Each front corner of a floor cleaning robot has a turning side brush that sweeps dirt inward. This hub joins its bristles to the motor.
- Shaft: vertical, 6 mm in diameter with a 0.5 mm flat, pointing down. Its end is 19.5 mm above the floor and tapped M3.
- A fixed plate lies above, its underside 28.1 mm from the floor. The heads of the motor's two screws stand 1.65 mm below it, 11 mm from the shaft's axis.
- Bristles: bought nylon tufts, 3.5 mm in diameter and 62 mm long. Their tips must brush the floor on a circle of 78 mm radius.
- Speed 150 rpm; torque 0.2 N m, 0.5 N m at peak when something jams.
- It meets chair legs and passes over strips 8 mm high.
- Staff change it from below with one ordinary tool.
- Needed: 4,000 a year, for wet and dusty floors.

Chair legs decide the material: TPU lets the arms give where a hard hub would snap. It is injection moulded, parted along the sloping arms.

Three arms slope down at 16° and hold one tuft each. With its root 18 mm from the axis, a 62 mm tuft then reaches the floor at 78 mm. The arms end at 32 mm radius, which grips 14.6 mm of each tuft, and their lowest edge stays 11.9 mm up, clear of the strips. The tuft holes are drilled after moulding, as they point three ways, and the tufts are glued in.

The boss is 25 mm across and ends 2.6 mm under the plate, which leaves 0.95 mm under the screw heads. An aluminium insert, 14 mm square and 8 mm high, is moulded into it. The insert's D-shaped bore, 6 mm deep, takes the torque, and the M3 screw clamps its 2 mm web against the shaft's end. A bore in bare TPU would slip. The flat is 3.3 mm wide and only one half of it bears, so its edge has to stand 3 × 500 / (1.66² × 6) = 91 MPa at 0.5 N m, and 36 MPa even at 0.2 N m; TPU gives way at 10 to 20 MPa, but 6061-T6 aluminium only at about 270 MPa.

The TPU fills a 2 mm groove round the insert, which holds the two together. The other 6 mm of the insert's four sides load the TPU with only 3 × 500 / (4 × 7² × 6) = 1.3 MPa. At the insert's corners the boss keeps a wall of about 2.5 mm. The insert is a piece of its own, cut from square bar of 6061-T6 and anodised, as the floors are wet. Its groove is turned to 15 mm diameter, and its web has a 3.4 mm hole for the screw. Its bore has 0.05 mm of play round the shaft, which clears the corners that a 2 mm cutter leaves. The hub is still to be tested at 0.5 N m.

The model, in CadQuery, is the moulded TPU alone, with the insert's room in it:

```python
"""Brush hub."""

import math
import cadquery as cq

BRUSH_R = 78
BRUSH_SLOPE = 16


def sin(angle): return math.sin(math.radians(angle))


def cos(angle): return math.cos(math.radians(angle))


def tan(angle): return math.tan(math.radians(angle))


def at_z(z): return cq.Workplane("XY", origin=(0, 0, z))


def spin(section):
    """Revolves a section (radius, z) about z."""
    return cq.Workplane("XZ").polyline(section).close().revolve(360, (0, 0, 0), (0, 1, 0))


HUB_TOP, SLEEVE_R, TUFT_D, TUFT_ROOT = 25.5, 32, 3.5, 18
INSERT_W, INSERT_H = 14, 8


def tuft_z(r): return TUFT_D / 2 * cos(BRUSH_SLOPE) + (BRUSH_R - r) * tan(BRUSH_SLOPE)


def tuft_frames():
    """A plane at the root of each tuft, looking along it."""
    return [
        cq.Plane(
            origin=(TUFT_ROOT * cos(a), TUFT_ROOT * sin(a), tuft_z(TUFT_ROOT)),
            normal=(cos(BRUSH_SLOPE) * cos(a), cos(BRUSH_SLOPE) * sin(a), -sin(BRUSH_SLOPE)),
        )
        for a in (0, 120, 240)
    ]


def insert_body():
    """The insert's outside: square bar with a turned groove, which the TPU fills at the corners."""
    groove = at_z(20.5).circle(11).circle(7.5).extrude(2)
    return at_z(HUB_TOP).rect(INSERT_W, INSERT_W).extrude(-INSERT_H).cut(groove)


def brush_hub_blank():
    sleeve = [(9, tuft_z(9) - 3), (SLEEVE_R, tuft_z(SLEEVE_R) - 3), (SLEEVE_R, tuft_z(SLEEVE_R) + 3), (9, tuft_z(9) + 3)]
    arms = [
        (x * cos(a) - y * sin(a), x * sin(a) + y * cos(a))
        for a in (0, 120, 240)
        for x, y in ((40, -3), (40, 3), (3 * tan(30), 3))
    ]
    core = (
        spin([(0, 15.5), (12.3, 15.5), (12.5, tuft_z(12.5)), (12.3, HUB_TOP), (0, HUB_TOP)])
        .faces("<Z").edges().fillet(3)
    )
    return (
        spin(sleeve)
        .intersect(cq.Workplane("XY").polyline(arms).close().extrude(HUB_TOP))
        .union(core)
        .cut(insert_body())  # the TPU is moulded round the insert
        .cut(at_z(15.5).circle(7 / 2).extrude(3, taper=1))  # the screw's head bears on the insert
    )


def make_brush_hub():
    hub = brush_hub_blank()
    for frame in tuft_frames():
        hub = hub.cut(cq.Workplane(frame).circle(TUFT_D / 2).extrude(20))
    return hub


result = make_brush_hub()
```
